- Joins two folding propeller blades to a drone's motor.
- Datum: shaft axis, on the motor's flat top face, in mm.
- Motor: 102 across, with a 9.96 stub 5 high and four M4 threads at (±12, ±8).
- Blades: pivots at x ±37. Each root is 8 thick and 30 wide, rounded at R15 about an 8 mm pivot hole, with straight flanks outward.
- On each pivot: a bush, two 0.5 washers of 22 diameter, and a friction pad 1.6 thick when squeezed. A flat cap closes the top, and an M5 screw holds each pivot.
- Each blade must swing just past 90° either way for stowing, then stop.
- At 4,300 rpm each blade pulls outward with 3.1 kN. The pair lifts 215 N and takes 9 N m.
- Spray and dust outdoors.
- Yearly need: 960.

The outward pull, 3.1 kN a blade, governs. If the floor took it alone, the section beside the M5 thread, 23 × 7.5 mm, would see 18 MPa of tension. The pad lies above the blade, so the pull acts 8.25 mm above the floor's middle and adds 119 MPa of bending: 137 MPa in all. The cap shares it. I use 7075-T6, which yields at about 500 MPa and also makes strong threads. Left bare, it would pit in the spray, soonest beside stainless screws. So I have the hub anodised, 10 µm thick, and sealed; the bore then measures 9.99 mm and still goes over the stub.

The plan is a 100 × 28 mm bar with R10 corners. A 48 mm disc, 3 mm thick, widens its seat on the motor.

The pivot stack is 8 + 2 × 0.5 + 1.6 = 10.6 mm, so a centre post rises that far above the floor and carries the cap, at 18.1 mm. The four motor screws pass through the post and clamp cap, hub and motor together.

The post's ends also stop the blades. They stand 15.5 mm from each pivot and the root's flank is 15 from it, so a blade stops at about 92 degrees.

A 10 mm bore centres the hub on the stub. Bore, threads and post are milled in one set-up from above, which keeps the pivots true to the shaft.

CAD program (FreeCAD, mm):

```python
"""Hub."""

import FreeCAD as App
import Part
from FreeCAD import Vector

LEAD_IN = 0.5
STUB_D = 10
HUB_LENGTH, HUB_WIDTH, HUB_FLOOR, HUB_CORNER, HUB_DISC, HUB_DISC_HEIGHT = 100, 28, 7.5, 10, 48, 3
HUB_SCREWS = [(x, y) for x in (-12, 12) for y in (-8, 8)]
PIVOT_X = 37
BLADE_ROOT_R = 15
BLADE_ROOT = 8
BLADE_PLAY = 0.5
BLADE_WASHER = 0.5
BLADE_PAD_SET = 1.6
HUB_GAP = BLADE_ROOT + 2 * BLADE_WASHER + BLADE_PAD_SET
BOTH = (-1, 1)


def block(x0, x1, y0, y1, z0, z1):
    return Part.makeBox(x1 - x0, y1 - y0, z1 - z0, Vector(x0, y0, z0))


def rounded_bar(height):
    bar = block(-HUB_LENGTH / 2, HUB_LENGTH / 2, -HUB_WIDTH / 2, HUB_WIDTH / 2, 0, height)
    corners = [e for e in bar.Edges if abs(e.CenterOfMass.z - height / 2) < 1e-6]
    return bar.makeFillet(HUB_CORNER, corners)


def drill(piece, bores):
    """Holes into the piece that is being built; threads stand at their major diameter."""
    return piece.cut([Part.makeCylinder(d / 2, depth, Vector(x, y, 0)) for x, y, d, depth in bores])


HUB_HEIGHT, HUB_POST = HUB_FLOOR + HUB_GAP, PIVOT_X - BLADE_ROOT_R - BLADE_PLAY
HUB_HOLES = [(x, y, 4.2, HUB_HEIGHT) for x, y in HUB_SCREWS]
HUB_PIVOT_HOLES = [(s * PIVOT_X, 0, 5, HUB_FLOOR) for s in BOTH]
HUB_BORE = (0, 0, STUB_D, HUB_HEIGHT)


def make_hub():
    """Anodised 0.01 thick and sealed after milling; drawn without the coat."""
    disc = Part.makeCylinder(HUB_DISC / 2, HUB_DISC_HEIGHT)
    foot = rounded_bar(HUB_DISC_HEIGHT).fuse(disc).removeSplitter()
    inner = [
        e for e in foot.Edges
        if abs(e.CenterOfMass.z - HUB_DISC_HEIGHT / 2) < 1e-6 and abs(e.CenterOfMass.x) < HUB_DISC / 2 - 1e-6
    ]
    foot = foot.makeFillet(6.5, inner)
    hub = foot.fuse(rounded_bar(HUB_FLOOR)).removeSplitter()
    post = block(-HUB_POST, HUB_POST, -HUB_WIDTH / 2, HUB_WIDTH / 2, HUB_FLOOR, HUB_HEIGHT)
    hub = hub.fuse(post).removeSplitter()
    hub = drill(hub, [*HUB_HOLES, *HUB_PIVOT_HOLES, HUB_BORE])
    hub = hub.cut(Part.makeCone(STUB_D / 2 + LEAD_IN, STUB_D / 2, LEAD_IN))
    return hub.removeSplitter()


result = make_hub()
Part.show(result)
```
